Close off the free end of a sweeping roller and give it an axle. The other end is driven; yours only runs along.

Distances are from the end face of the roller's tube, outward.

- Tube: ABS, 16 outside, 7 bore, to be cemented.
- Axle: a plain steel pin 3 x 10, fixed in your part.
- Bearing: a bronze bush from 3.8 to 7.8, in a fixed cap whose inner face is at 3.8. The hole behind the bush ends at 9.0.
- Bristles turn on a 34 circle beside you.

The roller turns at 1,100 rpm, and a jam puts up to 3.5 N across it. Long hair winds on to the tube and creeps toward the bearing, and it must be held back. The pin must not be able to work its way out in either direction. Users take the roller out to clean it. We build 60,000 robots a year with one roller each.

Three jobs sit on one axis: plug, hair guard and pin holder. One ABS moulding does them all, and being the same plastic as the tube it cements well.

The plug is 6.9 across and 9 long, a slip fit in the 7 bore with room for cement. Its tip is tapered so that it starts easily, and it is hollow to keep the wall even.

Against the tube's end lies a flange 20 across and 1.8 thick. It stands 2 above the tube all round, and hair that creeps along stops there.

A 6.2 hub goes on to 3.5, which leaves 0.3 to the cap. The pin is pressed 5 deep into a 2.96 bore. The bore is blind, so the pin can't move inward. Its outer end then lies at 8.5, right through the bush and 0.5 short of the hole's end, so it can't leave outward either.

The model, in build123d:

```python
"""Roller idle end."""

import math
from build123d import *

DRAFT = 1.0
RIB_DRAFT = 0.6
ROLLER_X = (-81, 57)
TUBE_BORE = 7
FLANGE_D = 20
PLUG_L = 9
CAP_X = (-91.2, -84.8)


def lean(height, draft=DRAFT):
    """How far a drafted wall moves over that height."""
    return height * math.tan(math.radians(draft))


def cones(places, d, z0, z1, draft=RIB_DRAFT):
    """Round posts, d across at z0 and narrowing toward z1."""
    high, way = abs(z1 - z0), (0, 0, 1 if z1 > z0 else -1)
    planes = [Plane((x, y, z0), x_dir=(1, 0, 0), z_dir=way) for x, y in places]
    return [Solid.make_cone(d / 2, d / 2 - lean(high, draft), high, p) if draft else Solid.make_cylinder(d / 2, high, p) for p in planes]


def posts(places, d, z0, z1, draft=RIB_DRAFT):
    add(cones(places, d, z0, z1, draft))


def holes(places, d, z0, z1, draft=0):
    add(cones(places, d, z0, z1, draft), mode=Mode.SUBTRACT)


def lead_in(places, d, z, way, size=0.3):
    """Chamfers the mouths, at z, of holes that run up (1) or down (-1)."""
    holes(places, d + 2 * size, z, z + way * (size + 0.1), 45)


def bores(places, d, z0, z1, draft=0):
    """Holes with a lead-in at their mouths, z0."""
    holes(places, d, z0, z1, draft)
    lead_in(places, d, z0, 1 if z1 > z0 else -1)


def section(points, plane):
    """A flat face through the points, on that plane."""
    return Face(Wire.make_polygon([plane.from_local_coords(p) for p in points]))


def turned(points, mode=Mode.ADD):
    """Revolves a profile of (radius, z) about z."""
    revolve(section(points, Plane.XZ), Axis.Z, mode=mode)


def roller_end():
    """Plug, cemented in the tube, and hair flange; the tube ends at z = 0."""
    r = TUBE_BORE / 2 - 0.05
    turned([(r - 1.4, -PLUG_L), (r - 0.5, -PLUG_L), (r - 0.08, -PLUG_L + 0.8), (r, -3), (r, 0), (FLANGE_D / 2, 0), (FLANGE_D / 2, 1.8), (0, 1.8), (0, 0), (r - 1.55, 0)])


nose = ROLLER_X[0] - CAP_X[1] - 0.3
with BuildPart() as end:
    roller_end()
    posts([(0, 0)], 6.2, -2.7, nose, 0)
    bores([(0, 0)], 2.96, nose, -1.5)  # blind, as the cap is: the pin is shut in

result = end.part
```
